- This part supports the removable plastic carrier of a microplate washer. It reaches forward from a driven bracket, over a wet deck.
- Datum: the middle of the carrier's nest, at the height of the carrier's seats; x right, y back.
- Carrier: lifts off by hand and returns to the same place. It has a 3.15 mm hole at (54, -54), a slot of that width at (-54, 54), and 6 mm magnets at (-54, -54) and (54, 54).
- Its skirt leaves room for x -87 to 65 and y ±66, with a rear gap from x -36 to 14. A drain spout, about 6 mm wide, hangs down at (-58, -35).
- Bracket: lies on top from y 71 to 97.5. M3 screws come down at (-11, 79), (-27, 91) and (5, 91).
- Deck: 7 mm below the datum; a sill at y 93.5 rises to 4.5 mm below it.
- Load: a hand presses with 50 N at y -64.
- Buffers, water, 70% ethanol. 1,500 a year.

The magnets need something to hold, and the place is wet. Ferritic stainless 430 answers both; the common 304 would hardly attract them. A flat laser-cut part is enough.

A spine 48 mm wide runs forward from the bracket through the gap in the skirt. Two cross bars, 122 x 16 mm, carry the pins and meet the magnets. Between them the sheet is left out, so the drain spout hangs free.

**Thickness, 3 mm.** The hand's 50 N acts 143 mm from the front screw: 50 x 143 / 67.5 = 106 MPa across the screw hole. The front end sinks about 1.9 mm, with 4 mm to the deck. A 2 mm sheet would see 238 MPa and sink 6.4 mm, onto the deck. At 3 mm the plate also clears the sill by 1.5 mm.

**Location.** Two 3 mm pins are pressed into seats reamed to 2.98 mm. One fits the carrier's hole, the other its slot, so the carrier returns to its place without jamming.

The three M3 holes are tapped in the plate, so no nuts hang above the deck.

The model, in CadQuery:

```python
"""Carrier plate. Its underside lies on z = 0; the datum, at the carrier's seats, is its top at z = 3."""

import cadquery as cq

DECK_D = 181
NEST = (79, 86, 43)
CLIP_AT = (54, -54)
CARRIER_PINS, MAGNETS = [CLIP_AT, (-54, 54)], [(-54, -54), (54, 54)]  # the carrier lifts off its plate for cleaning
PIN_D = 3
PIN_SEAT = PIN_D - 0.02  # reamed H7, a press fit for the m6 pins
SHEET = 3
SLIDE_X = 68
BRACKET_W = 48
NOSE_SCREWS = [(SLIDE_X, 165), (SLIDE_X - 16, 177), (SLIDE_X + 16, 177)]


def carrier_plate_taps():
    return [(x - NEST[0], y - NEST[1]) for x, y in NOSE_SCREWS]


bars = (
    cq.Workplane("XY")
    .pushPoints([(0, y) for _, y in MAGNETS])
    .rect(122, 16)
    .extrude(SHEET)
)

plate = (
    cq.Workplane("XY", origin=(SLIDE_X - NEST[0], -62, 0))
    .box(BRACKET_W, DECK_D + 2 - NEST[1] + 62, SHEET, centered=(True, False, False))
    .union(bars)
    .edges("|Z")
    .fillet(2)
)

plate = (
    plate.faces(">Z")
    .workplane(origin=(0, 0, SHEET))
    .pushPoints(carrier_plate_taps())
    .hole(3)
    .faces(">Z")
    .workplane(origin=(0, 0, SHEET))
    .pushPoints(CARRIER_PINS)
    .hole(PIN_SEAT)
)

result = plate
```
